Eight of these brace the corners of a tracked undercarriage, which makes 2,400 a year. Each lies level in the right angle between the side of a cross beam and the wall of a side frame, at the beam's mid-height. The beam is 150 mm wide and 100 high, of 8 mm wall, and butts on the frame's 8 mm wall with a weld all round. When one track pulls with 22.6 kN and the other is held, each end of a beam is bent in the horizontal plane with 4.9 kN m, and the direction changes with every turn of the machine. Inside the frame a cross plate stands behind each of the beam's webs, 8 mm thick at the rear beam and 15 mm at the front one. On each end of a beam lies a mounting pad, 16 mm thick, 275 mm along the frame and 110 mm along the beam, welded to the beam's top and to the wall; its underside is 46 mm above the gusset. Behind the rear beam the frame's end plate stands 23 mm from the gusset's tip, and two small hoses pass through it. The corner is exposed to mud and stones.

Steering works these corners to and fro, and the thin frame wall is soft wherever nothing backs it. Without gussets and pad the beam's two webs, 142 mm apart, would press with 4.9 kN m / 0.142 m = 34 kN each, though on the cross plates and not on bare wall.

A gusset on both sides of the beam widens the base. With legs of 85 mm along the frame, the outer tips are 320 mm apart, and would carry about 15 kN each if they took the whole moment. But they stand on bare wall, which yields more than the cross plates do, so the greater part stays with the webs and the pad, and the gussets only help. I have not worked out the wall's fatigue at the tips. The leg on the beam is 75 mm long.

I use 8 mm S355, the same as both walls, cut by laser. The tips are 8 mm blunt so that the weld can run round them. The inner corner is cut off by 8 mm to pass over the beam's own weld. The plate is flat and alike on both faces, so one shape fits all eight corners.

The part in build123d (millimetres):

```python
"""Gusset."""

from build123d import *

WALL = 8
GUSSET_ALONG, GUSSET_ACROSS = 85, 75


def section(points, rounds=(), plane=Plane.XZ):
    """A sketch through points; rounds: (corner's index, radius). On XZ it is the half section (radius, z) of a round piece."""
    with BuildSketch() as sketch:
        with BuildLine():
            Polyline(*points, close=True)
        make_face()
        for k, radius in rounds:
            fillet(sketch.vertices().sort_by_distance((*points[k], 0))[0], radius)
    return plane * sketch.sketch


def gusset_outline(along, across, *throat):
    """Two legs with blunt tips, and a corner that clears the weld between them."""
    nose = WALL
    return [(nose, 0), (along, 0), (along, nose), *throat, (nose, across), (0, across), (0, nose)]


with BuildPart() as gusset:
    extrude(section(gusset_outline(GUSSET_ALONG, GUSSET_ACROSS), plane=Plane.XY), WALL, dir=(0, 0, 1))

result = gusset.part
```
